Two brackets, one on each side of a hot grill, hold the round wooden grips by which it is carried.

- Grip: 20 mm across, 100 mm long, level, held by a 3 mm wood screw into the centre of each end.
- Grill wall: flat, leaning outward 26.3° from upright, with two 4.5 mm holes 60 mm apart on a level line. Screw heads there stand 2.6 mm high.
- Finger room between the grip and any hot metal behind it, screw heads included: at least 20 mm.
- Grip axis no more than 60 mm from the wall.
- Load: 27 N straight up on the grip.
- The wall reaches 400 °C.

Total need is 4,000 a year.

A U of flat strip does this with two bends: its base lies on the wall and its legs take the grip's ends. I choose DC01, 20 mm wide and 1.5 mm thick, laser cut, folded, tumbled because hands come near the edges, and painted with stove paint.

The legs are 100 mm apart inside, as the grip is long, with 3.5 mm holes 40 mm from the wall. Behind the grip that leaves 40 − 10 − 1.5 − 2.6 = 25.9 mm over the screw heads. The legs are 47 mm long, less than half the gap between them, so the punch can get in for the second bend.

Of the 27 N, 24 N acts along the wall, 40 mm out. It twists each end of the base with 24 × 40 / 2 = 480 Nmm, which gives 480 / (20 × 1.5² / 3) = 32 MPa. In 0.5 mm sheet the same sum gives nearly 290 MPa, and the base would yield.

The part in OpenSCAD (millimetres):

```openscad
// Bracket.

$fn = 96;

STRIP = 1.5;  // thickness
CORNER_R = 2;
M4_CLEAR = 4.5;
WOOD_CLEAR = 3.5;
GRIP_L = 100;
GRIP_OUT = 40;
BRACKET_W = 20;
BRACKET_LEG = 47;
BRACKET_PITCH = 60;

eps = 0.01;

// points of an arc about c, from angle a to angle b
function arc(c, r, a, b) =
    [for (t = [a : 360 / $fn : b]) c + r * [cos(t), sin(t)]];

// rectangle standing on the x axis, with its two lower corners rounded
module round_bottom(w, h, r) {
    polygon(concat(
        [[w / 2, h], [-w / 2, h]],
        arc([-w / 2 + r, r], r, 180, 270),
        arc([w / 2 - r, r], r, 270, 360)
    ));
}

// the inside radius of the bends is one thickness
module inside() {
    translate([0, STRIP])
        round_bottom(GRIP_L, BRACKET_LEG, STRIP);
}

module strip() {
    rotate([90, 0, 0])
        linear_extrude(BRACKET_W + 2 * eps, center = true)
            difference() {
                round_bottom(GRIP_L + 2 * STRIP, BRACKET_LEG + eps, 2 * STRIP);
                inside();
            }
}

// side view of the legs, with rounded top corners
module leg_outline() {
    rotate([90, 0, 90])
        linear_extrude(GRIP_L + 2 * STRIP + 2 * eps, center = true)
            translate([0, BRACKET_LEG])
                mirror([0, 1])
                    round_bottom(BRACKET_W, BRACKET_LEG + eps, CORNER_R);
}

module bracket() {
    difference() {
        intersection() {
            strip();
            leg_outline();
        }

        for (x = [-1, 1])
            translate([x * BRACKET_PITCH / 2, 0, -eps])
                cylinder(d = M4_CLEAR, h = STRIP + 2 * eps);

        // one drilling goes through both legs
        translate([0, 0, GRIP_OUT])
            rotate([0, 90, 0])
                cylinder(d = WOOD_CLEAR, h = GRIP_L + 2 * STRIP + 2 * eps, center = true);
    }
}

bracket();
```
